Two rollers steady a swinging jib against its round column. This plate holds the lower ends of their axles. Datum: the column's axis, with x toward the jib.

- Column: 219 mm diameter; the plate swings 220° round it and must never touch
- Axle feet: 21.9 mm diameter, 19 mm long, entering from above; centres 139.5 mm from the axis, 47.2° either side of x
- Each axle stands on the upper face and is drawn down by a 36 mm disc against the underside
- The axles are eccentric: turning them in their bores levels the jib, and moves each roller up to 2 mm toward the column or away from it
- The jib tilts about a bearing 685 mm above the rollers' middle; the plate's underside lies 70 mm below that middle
- Each foot pushes away from the column with 13 kN
- A 100 × 180 mm tube stands on the plate from x = 205 to 305 mm and is welded all round
- A second plate above holds the axles' upper ends; the bores must line up
- 120 a year, for indoor use

Line-up matters more than strength here. The outline is laser cut from 20 mm S355, and only pilot holes are drilled at first. Once the yoke is welded, the 22 mm holes are opened and reamed through those of the upper plate.

At 20 mm the plate is 1 mm thicker than the foot is long, so the disc can draw the axle tight. The foot bears with 13,000 / (22 × 17) = 35 MPa.

A throat of 114 mm radius clears the column by 4.5 mm with the axles at their middle setting, and leaves 14.5 mm of steel beside each hole. With both rollers turned fully outward, the jib stands 2 / cos 48° = 3 mm nearer the column at the rollers' middle. The plate's underside, lower down, comes 3 × 755 / 685 = 3.3 mm nearer and still clears the column by 1.2 mm. Ears of 32 mm radius surround the holes and carry the discs. From them the sides run straight to the back edge, 192 mm wide at x = 311. That leaves 6 mm outside the tube on its sides and back for the weld. A 1 mm chamfer on top leads each axle in.

CAD program (CadQuery, mm):

```python
"""Lower yoke plate."""

import math
import cadquery as cq


def sin(degrees):
    return math.sin(math.radians(degrees))


def cos(degrees):
    return math.cos(math.radians(degrees))


LEAD_IN = 1
PIPE_D = 219
YOKE_T = 20
ROLLER_D = 60
ROLLER_ANGLE = 48
ROLLER_PLAY = 0.02
ROLLER_R = (PIPE_D + ROLLER_D) / 2 + ROLLER_PLAY
ROLLERS = [(ROLLER_R * cos(ROLLER_ANGLE), side * ROLLER_R * sin(ROLLER_ANGLE)) for side in (-1, 1)]
YOKE_EAR, YOKE_THROAT, YOKE_HALF, YOKE_END = 32, 114, 96, 311
ECCENTRIC, AXLE_TURN = 2, ROLLER_ANGLE - 90  # turning an axle moves its roller 2 mm in or out, and so levels the jib
AXLES = [(x + ECCENTRIC * cos(AXLE_TURN), y + side * ECCENTRIC * sin(AXLE_TURN)) for side, (x, y) in zip((-1, 1), ROLLERS)]
AXLE_FOOT_D = 22

ear_x, ear_y = ROLLERS[1]
lean = math.degrees(math.atan2(YOKE_HALF - ear_y, YOKE_END - ear_x) + math.acos(YOKE_EAR / math.hypot(YOKE_HALF - ear_y, YOKE_END - ear_x)))
tangent = (ear_x + YOKE_EAR * cos(lean), ear_y + YOKE_EAR * sin(lean))

throat = cq.Workplane("XY").circle(YOKE_THROAT).extrude(YOKE_T)

yoke = (
    cq.Workplane("XY")
    .polyline([(YOKE_END, -YOKE_HALF), (YOKE_END, YOKE_HALF), tangent, ROLLERS[1], ROLLERS[0], (tangent[0], -tangent[1])])
    .close()
    .extrude(YOKE_T)
    .pushPoints(ROLLERS)
    .circle(YOKE_EAR)
    .extrude(YOKE_T)
    .cut(throat)
    .faces(">Z")
    .workplane(origin=(0, 0, 0))
    .pushPoints(AXLES)
    .hole(AXLE_FOOT_D)
    .faces(">Z")
    .edges(cq.selectors.RadiusNthSelector(0))
    .chamfer(LEAD_IN)
)

result = yoke
```
